A patrol robot's bumper ends in open 26 mm steel tubes beside the wheels, and this part closes one of them and shows a reflector to the side. Take the tube's end on its axis as datum. The tube has a pilot hole for a 3.5 mm tapping screw in its underside, 12 mm from the end. A 1.5 mm stiffening plate lies beside the tube, 10 to 39 mm inward of the axis and 8 to 9.5 mm above it, and its raw end stands 40 mm from the tube's end; it should not show or catch clothing. The reflector is an oblong of 31 x 13 x 2 mm that faces outward. The tyre turns 65 mm inward of the axis. Expect rain and scrapes along walls. Yearly need: 120 of this hand.

A blind socket, a recess and rounded outsides in one small piece suit sintered PA12. It needs no tool at this volume, and it is tough enough for scrapes. It is filled and painted.

The block is 58 x 58 x 32 mm. A 26.4 mm socket, 39 mm deep with a chamfered mouth, slides over the tube and stops 1 mm short of the plate. The block reaches 40 mm inward of the axis, so it hides the plate's whole end and still stays 25 mm from the tyre. Outward it reaches 18 mm.

The reflector lies in a recess 2.5 mm deep, which leaves 2.3 mm of wall over the socket. The 2 mm reflector thus lies 0.5 mm below the face. In a block that reached only 17 mm outward, the same wall would leave a recess of 1.5 mm: the reflector would stand 0.5 mm proud, and a wall would scrape it first. A 3.9 mm hole from below leads the screw into the tube. The outer long edges are rounded to 7 mm and the free end to 3, so that they slide off a wall. The outer edge at the socket's mouth stands 5 mm beyond the tube and leads along the wall when the robot drives that way; left sharp, it would catch. So the mouth's outside edges are rounded too, to 1.5 mm, as the socket's chamfer leaves only 2.2 mm above and below it.

The model, in OpenSCAD:

```openscad
// End cap.
//
// Its origin is on the tube's axis, 10 mm from the tube's end. Its x runs along
// the tube toward the bend, its y outward from the tube's axis; its screw comes
// from -z (hand -1) or +z.

$fn = 96;
eps = 0.01;

TAPPER_CLEAR = 3.9;
HOOP_D = 26;
HOOP_END = 296;
HOOP_HOLE = 12;  // from the tube's end, for the cap's screw
END_CAP = [58, 58, 32];
END_CAP_X = 335;
LAMP = [31, 13];

CAP_FACE = END_CAP[2] / 2;
CAP_SCREW_X = HOOP_END + HOOP_HOLE - END_CAP_X + END_CAP[0] / 2;

length = END_CAP[0];
width = END_CAP[1];
height = END_CAP[2];
top = CAP_FACE + 2;

CORNER_R = 7;
BACK_R = 3;
MOUTH_R = 1.5;  // the mouth's end leads along a wall too
FILLET_STEPS = 24;

// The cap's section across the tube, drawn in by inset all round.
module section(inset) {
    hull() {
        for (side = [-1, 1])
            translate([top - CORNER_R, side * (height / 2 - CORNER_R)])
                circle(r = CORNER_R - inset);
        translate([top - width + inset, -height / 2 + inset])
            square([width - CORNER_R - inset, height - 2 * inset]);
    }
}

// The +x end of the body, its rim rounded by r.
module rounded_end(r) {
    for (i = [0 : FILLET_STEPS]) {
        a = 90 * i / FILLET_STEPS;
        translate([length / 2 - r + r * cos(a) - eps, 0, 0])
            rotate([90, 0, 90])
                linear_extrude(eps)
                    section(r * (1 - sin(a)));
    }
}

module body() {
    hull() {
        mirror([1, 0, 0]) rounded_end(BACK_R);
        rounded_end(MOUTH_R);
    }
}

// The tube's socket, with a 90 degree countersink at its mouth.
module socket() {
    d = HOOP_D + 0.4;
    mouth = HOOP_D + 1.6;
    depth = END_CAP_X - HOOP_END;
    sink = (mouth - d) / 2;
    translate([length / 2 - depth, 0, 0])
        rotate([0, 90, 0])
            cylinder(d = d, h = depth + eps);
    translate([length / 2 - sink, 0, 0])
        rotate([0, 90, 0])
            cylinder(r1 = d / 2, r2 = mouth / 2 + eps, h = sink + eps);
}

module lamp_recess() {
    slot = [LAMP[0] + 0.4, LAMP[1] + 0.4];
    depth = 2.5;  // the 2 mm reflector lies 0.5 below the face
    translate([0, top + eps, 0])
        rotate([90, 0, 0])
            linear_extrude(depth + eps)
                hull()
                    for (side = [-1, 1])
                        translate([side * (slot[0] - slot[1]) / 2, 0])
                            circle(d = slot[1]);
}

module end_cap(hand) {
    difference() {
        body();
        socket();
        lamp_recess();
        translate([CAP_SCREW_X, 0, hand * (height / 2 + eps) / 2])
            cylinder(d = TAPPER_CLEAR, h = height / 2 + eps, center = true);
    }
}

end_cap(-1);
```
